Design the lowest plate of a quadcopter frame: it clamps four arms from below and carries the nose. Take the frame's centre as datum, x forward. Four 16 mm wide arms lie on the diagonals, held by M3 screws at the centre and 38 mm out on each; at full thrust the arm roots push down on the centre with 103 N together, and the screws are tightened to 0.8 N m. Posts 6 mm across, with M3 screws, stand at (61.5, ±14.25) and (31, ±14.25). Board screws on 30.5 mm (M3, heads 5.7 mm) and 20 mm (M2, heads up to 4 mm) squares must bear on the arms, not on this plate. A 9 mm buzzer sounds downward at (31, 0), its holder fixed by M2 screws at (38.4, ±5). The plate must insulate. We need 1,000 a year.

A flat insulating plate with many holes suits 3 mm phenolic laminate, drilled and routed.

The five clamp holes are 3.1 mm, close on the screws, because they also locate the arms. Post holes are 3.4 mm, since the posts are placed by more than one plate. At 0.8 N m the centre screw clamps with about 0.8/(0.2 x 0.003) = 1,330 N, so the roots' 103 N does not open the joint.

Board screw heads drop through 6 mm and 4.3 mm holes and seat on the arms. Between those holes 2.3 mm of laminate remains.

Lobes cover the arms to 43.8 mm from the centre, and the nose runs on to x = 69.5 to carry the front posts. A 10 mm hole lets the buzzer sound out. Ahead of it are three triangular windows set as a cross. The fourth place is left solid, because the sound hole and the holder's screw heads reach into it.

CAD program (CadQuery, mm):

```python
"""Belly plate, drawn upside down: x forward, y to the right, z downward in flight.

The arms lie against the face at z = 0; the screws enter from the face at z = 3.
"""

import math
import cadquery as cq

ARM_ANGLES = (45, 135, 225, 315)
PLATE_T = 3
NOSE_POST = (61.5, 14.25)
FRONT_POST = (31, 14.25)
CLAMP_X = 38  # arm screw, from the centre
M3_CLEAR = 3.4
M3_CLOSE = 3.1  # in the arms and the belly plate, where the clamp screws also locate
M2_CLEAR = 2.2
LEAD_IN = 0.3  # chamfer of the clamp, post and holder holes, on the face where their screws enter
M3_MOUTH, CLOSE_MOUTH, M2_MOUTH = (hole + 2 * LEAD_IN for hole in (M3_CLEAR, M3_CLOSE, M2_CLEAR))
STACK_LARGE, STACK_LARGE_HEAD = 30.5, 6  # 30.5 x 30.5 M3 board stack, and the room for its screw heads
STACK_SMALL, STACK_SMALL_HEAD = 20, 4.3  # 20 x 20 M2 board stack
EDGE_R = 1
CORNER_R = 1.5
ARM_W = 16
HUB_FLAT = 20.5  # half of the square that the four roots form
LOBE, LOBE_CLIP = 33, 4
ARM_EDGE = ARM_W / math.sqrt(2)  # an arm's edge runs along y = x + ARM_EDGE
NOSE_X, NOSE_CLIP = 69.5, 7
LATTICE_X, LATTICE_NEAR, LATTICE_FAR = 46.3, 4.2, 13
NOSE_NOTCH = 3.5
BUZZER_X, SOUND_HOLE = 31, 10
HOLDER_HOLE = (7.4, 5)  # from the buzzer's axis


def pairs(*points):
    """Each point on the right-hand side, then on the left."""
    return [(x, side * y) for x, y in points for side in (1, -1)]


def polar(radius, angle):
    return radius * math.cos(math.radians(angle)), radius * math.sin(math.radians(angle))


LONG_POSTS = pairs(NOSE_POST, FRONT_POST)
CLAMP_HOLES = [(0, 0), *(polar(CLAMP_X, angle) for angle in ARM_ANGLES)]
HOLDER_HOLES = pairs((BUZZER_X + HOLDER_HOLE[0], HOLDER_HOLE[1]))


def flipped(corners):
    return [(x, -y, r) for x, y, r in corners]


def both_sides(half):
    """The corners of a shape that is symmetric about the x axis, from those of one half."""
    return half + flipped([corner for corner in reversed(half) if corner[1]])


def rounded(corners):
    """A sketch through corners (x, y, radius)."""
    points = [(x, y) for x, y, _ in corners]
    face = cq.Sketch().polygon(points + points[:1])
    for x, y, radius in corners:
        face = face.reset().vertices(cq.selectors.NearestToPointSelector((x, y, 0))).fillet(radius)
    return face.reset()


def notch(x, y, depth):
    """A right-angled notch in an edge that runs aft."""
    return [(x + depth, y, EDGE_R), (x, y - depth, CORNER_R), (x - depth, y, EDGE_R)]


def lobe(end):
    """From the waist round the lobe over a front (1) or rear (-1) arm."""
    return [
        (end * (HUB_FLAT - ARM_EDGE), HUB_FLAT, CORNER_R),
        (end * (LOBE - ARM_EDGE), LOBE, CORNER_R),
        (end * (LOBE - LOBE_CLIP), LOBE, CORNER_R),
        (end * LOBE, LOBE - LOBE_CLIP, CORNER_R),
    ]


def crotch(end):
    """From a lobe in to the flat between the two front (1) or rear (-1) arms."""
    return [(end * LOBE, LOBE - ARM_EDGE, CORNER_R), (end * HUB_FLAT, HUB_FLAT - ARM_EDGE, CORNER_R)]


nose = [(NOSE_X, HUB_FLAT - NOSE_CLIP, EDGE_R), (NOSE_X - NOSE_CLIP, HUB_FLAT, EDGE_R), *notch(LATTICE_X, HUB_FLAT, NOSE_NOTCH), (LOBE, HUB_FLAT, CORNER_R)]
outline = rounded(both_sides(nose + lobe(1)[::-1] + lobe(-1) + crotch(-1)))
window = rounded(both_sides([(LATTICE_NEAR, 0, CORNER_R), (LATTICE_FAR, LATTICE_FAR - LATTICE_NEAR, CORNER_R)]))

plate = cq.Workplane("XY").placeSketch(outline).extrude(PLATE_T)
opening = cq.Workplane("XY").placeSketch(window).extrude(PLATE_T)
for angle in (-90, 0, 90):
    plate = plate.cut(opening.rotate((0, 0, 0), (0, 0, 1), angle).translate((LATTICE_X, 0, 0)))

plate = (
    plate.faces(">Z")
    .workplane(origin=(0, 0, PLATE_T))
    .pushPoints([(BUZZER_X, 0)])
    .hole(SOUND_HOLE)
    .rarray(STACK_LARGE, STACK_LARGE, 2, 2)
    .hole(STACK_LARGE_HEAD)
    .rarray(STACK_SMALL, STACK_SMALL, 2, 2)
    .hole(STACK_SMALL_HEAD)
    .pushPoints(CLAMP_HOLES)
    .cskHole(M3_CLOSE, CLOSE_MOUTH, 90)
    .pushPoints(LONG_POSTS)
    .cskHole(M3_CLEAR, M3_MOUTH, 90)
    .pushPoints(HOLDER_HOLES)
    .cskHole(M2_CLEAR, M2_MOUTH, 90)
)

result = plate
```
